Take the piston's front seat face as zero, forward positive. The rod carries a double-acting air cylinder's force from that piston to the customer's load.

Behind zero the piston offers a 10.5 mm H7 bore, 4.5 mm deep and flared at 30 degrees to 11.3 mm at its mouth, then an M10 × 1.25 thread to 12 mm. Nothing may pass 13 mm. An 8 × 1.5 O-ring must seal this joint, which is tightened to 20 N m.

With the rod in, a 16 mm H8 guide spans 27.5 to 37.7, followed by a lip seal, 15.4 mm inside when free, which is pushed on over the tip. The cylinder's front face is at 44.2, and the load bolts on at 51.2 with an M8 screw reaching 13 mm in. A 14 mm spanner holds the rod there. Travel is 25.5 mm at up to 500 mm/s.

Stops load it with 5 kN either way. We build 50,000 a year, for -10 to 70 °C.

A sliding rod that takes 5 kN and wears against a seal wants steel with a hard skin: C45 bar, turned at both ends, ground to 15.92 mm and given 20 microns of hard chrome. That leaves 0.04 to 0.08 mm of play in the guide.

At the piston end a 10.48 mm pilot centres the joint and the shoulder takes the push. Tightening to 20 N m clamps with about 10 kN, twice the stop load. The M10 thread runs out into an undercut that doubles as the O-ring's groove. Its 8.1 mm root gives the ring 20 percent squeeze and carries 10,000 / 51.5 = 194 MPa.

The last 6 mm of the tip is reduced to 15.4 mm, the free size of the seal's lip, so the edges of the 14 mm flats don't cut it. A 30 degree taper then opens the lip onto the shank. The M8 hole has 13 mm of full thread, plus room for the tap's lead.

The model, in CadQuery:

```python
"""Piston rod, along z with its tip up. z = 0 is its piston end, 13 mm behind the piston's front seat face."""

import math
import cadquery as cq

STROKE = 25  # +1/0
EDGE = 0.3  # broken edges
LEAD = 0.5  # lead-in chamfers
LEAD_ANGLE = 30  # of the tapers that seals pass
LEAD_SLOPE = math.tan(math.radians(LEAD_ANGLE))
BODY_L = 39.5 + STROKE
FLOOR_Z = 6.3  # the cylinder bore's floor, from the body's rear face
DRILL_POINT = 140
GLAND_DEPTH = 1.2
BUMPER_T = 2
BUMPER_SEAT = 1
PISTON_L = 14
PISTON_AT = FLOOR_Z + BUMPER_T - BUMPER_SEAT
SPIGOT_THREAD = 10  # M10 x 1.25
SPIGOT_L = PISTON_L - BUMPER_SEAT  # ends flush with the piston
PILOT_D = 10.5  # centres the piston and is its gasket's bore
PILOT_PLAY = 0.02
PILOT_L = 2
SHOULDER_R = 0.4
UNDERCUT_D = PILOT_D - 2 * GLAND_DEPTH  # the thread runs out into the gasket's groove
UNDERCUT_W = 2.2
UNDERCUT_R = 0.5
SPIGOT_THREAD_L = SPIGOT_L - PILOT_L - UNDERCUT_W
THREAD_LEAD = 0.8  # to the thread's root
ROD_D = 16
ROD_PLAY = 0.08  # half of it is taken up by the chrome
ROD_OUT = 7  # ahead of the front face, retracted
NECK_D = 15.4  # keeps the flats' edges off the rod seal
NECK_L = 6
NECK_LEAD_L = (ROD_D - ROD_PLAY - NECK_D) / 2 / LEAD_SLOPE
FLATS = 14  # for a 14 mm spanner
FLATS_L = 5.5
ROD_THREAD = 8  # M8 x 1.25
ROD_THREAD_L = 13  # of full thread
ROD_TAP_L = ROD_THREAD_L + 2  # with the lead of a bottoming tap
ROD_DRILL = 6.8
ROD_DRILL_L = 17
ROD_L = BODY_L + ROD_OUT - PISTON_AT


def point_length(d):
    return d / 2 / math.tan(math.radians(DRILL_POINT / 2))


def tapped_hole(major, thread_l, drill, depth, point=0, mouth=EDGE):
    """A blind tapped hole with its mouth at z = 0, running to -z."""
    return (
        cq.Workplane("XZ")
        .polyline([(0, 0), (0, -depth - point), (drill / 2, -depth), (drill / 2, -thread_l),
                   (major / 2, -thread_l), (major / 2, -mouth), (major / 2 + mouth, 0)])
        .close()
        .revolve(360, (0, 0), (0, 1))
    )


pilot, shank = PILOT_D - PILOT_PLAY, ROD_D - ROD_PLAY
neck_z = ROD_L - NECK_L
thread = tapped_hole(ROD_THREAD, ROD_TAP_L, ROD_DRILL, ROD_DRILL_L, point_length(ROD_DRILL))
flats = (
    cq.Workplane("XY")
    .workplane(offset=ROD_L - FLATS_L)
    .pushPoints([(-(FLATS + ROD_D) / 2, 0), ((FLATS + ROD_D) / 2, 0)])
    .rect(ROD_D, ROD_D)
    .extrude(FLATS_L)
)
rod = (
    cq.Workplane("XZ")
    # spigot thread
    .moveTo(0, 0)
    .lineTo(SPIGOT_THREAD / 2 - THREAD_LEAD, 0)
    .lineTo(SPIGOT_THREAD / 2, THREAD_LEAD)
    .lineTo(SPIGOT_THREAD / 2, SPIGOT_THREAD_L)
    # undercut
    .lineTo(UNDERCUT_D / 2 + UNDERCUT_R, SPIGOT_THREAD_L)
    .tangentArcPoint((-UNDERCUT_R, UNDERCUT_R))
    .lineTo(UNDERCUT_D / 2, SPIGOT_L - PILOT_L - UNDERCUT_R)
    .tangentArcPoint((UNDERCUT_R, UNDERCUT_R))
    # pilot and shoulder
    .lineTo(pilot / 2, SPIGOT_L - PILOT_L)
    .lineTo(pilot / 2, SPIGOT_L - SHOULDER_R)
    .tangentArcPoint((SHOULDER_R, SHOULDER_R))
    # shank and neck
    .lineTo(shank / 2, SPIGOT_L)
    .lineTo(shank / 2, neck_z - NECK_LEAD_L)
    .lineTo(NECK_D / 2, neck_z)
    .lineTo(NECK_D / 2, ROD_L - LEAD)
    .lineTo(NECK_D / 2 - LEAD, ROD_L)
    .lineTo(0, ROD_L)
    .close()
    .revolve(360, (0, 0), (0, 1))
    .cut(thread.translate((0, 0, ROD_L)))
    .cut(flats)
)

result = rod
```
